The round block of a toddler's shape sorter is threaded on a peg by hand and lifted off again. The peg's axis is the datum.

- Peg: 17.7 mm across and 62 mm tall, and must take five of these blocks.
- It must not go over three cornered pegs, whose corners reach circles of 19.2, 20.4 and 21.9 mm.
- The nearest neighbouring block begins 26.6 mm from the axis.
- No loose piece may fit a cylinder of 31.7 mm bore.
- It will be dropped, chewed and wiped, and should have a bright colour.
- Make 100,000 a year.

The bore has little freedom: wider than 17.7 mm to drop on easily, and narrower than 19.2 mm to stop on the slimmest cornered peg. At 18.5 mm it leaves 0.4 mm a side on the right peg, or about 0.3 mm after painting, and is 0.35 mm a side too small for the wrong one.

The outside is 40 mm across, well over the 31.7 mm cylinder and 6.6 mm short of the next block. That leaves a wall of 10.75 mm, sturdy enough to be thrown about.

Five blocks of 12 mm make 60 mm, so the peg's tip still shows above a full stack. The ring is cut from planed beech board of that thickness, drum-sanded and given water-based paint. All edges, including those of the bore, are rounded to 1.5 mm. That suits a child's mouth and helps the ring find the peg.

The model, in FreeCAD:

```python
"""Ring."""

import FreeCAD as App
import Part
from FreeCAD import Vector

BLOCK_T, BLOCK_EDGE_R = 12, 1.5
BLOCK, HOLE = 20, 9.25

ring = Part.makeCylinder(BLOCK, BLOCK_T).cut(Part.makeCylinder(HOLE, BLOCK_T))
rims = [e for e in ring.Edges if isinstance(e.Curve, Part.Circle)]
ring = ring.makeFillet(BLOCK_EDGE_R, rims)

result = ring
Part.show(result)
```
